In an eight-channel pipetting head, each piston displaces 20 to 200 µl of air, driven by a common bar that travels from 6 mm below its zero to 17 mm above it. Measured down from the bar's underside at zero, a 4 mm thick keeper holds the piston's upper end in a seat 7 mm across and 2.35 mm deep, over a 4.8 mm hole and with an O-ring of 1 mm cord; a fixed O-ring of the same cord lies in a 5.6 mm gland from 21 to 22.3 mm, and the barrel's 4.1 mm bore ends at 49.5 mm. Bar and barrels never line up exactly, so the upper end must float 0.3 mm to every side without play along the stroke; the piston works in air against the seal's friction, and 2,400 are needed a year.

Dosing depends on a round, smooth rod, so the piston is turned from stainless steel 303 and ground where the seal runs. At 4 mm diameter, 200 µl takes 200 / 12.57 = 15.9 mm of the 17 mm available. The seal's cord has (5.6 - 4) / 2 = 0.8 mm of room and is squeezed by 0.2 mm.

The head is 6.4 mm across and the neck 4.2 mm, which gives each 0.3 mm of float in the keeper. The head is 1.5 mm thick and leaves 0.85 mm for the 1 mm O-ring below it. The squeezed ring presses the head against the bar, so there is no free play when the stroke reverses.

Both ends of the travel set the length of 42 mm. Fully up, the full diameter still reaches 1.7 mm past the gland. Fully down, the tip stops 1.5 mm before the bore's end. The last millimetre tapers to 3.2 mm, to enter the seal without cutting it.

The part in OpenSCAD (millimetres):

```openscad
// Piston.

$fn = 96;

piston_d = 4;
piston_l = 42;
piston_head = [6.4, 1.5];
piston_neck = [4.2, 4];

// A body of revolution about z from [diameter, z] corners.
module turned(profile) {
    rotate_extrude()
        polygon([for (p = profile) [p[0] / 2, p[1]]]);
}

piston = [
    [0, -piston_l],
    [piston_d - 0.8, -piston_l],
    [piston_d, 1 - piston_l],
    [piston_d, -piston_neck[1]],
    [piston_neck[0], -piston_neck[1]],
    [piston_neck[0], -piston_head[1]],
    [piston_head[0], -piston_head[1]],
    [piston_head[0], 0],
    [0, 0]
];

turned(piston);
```
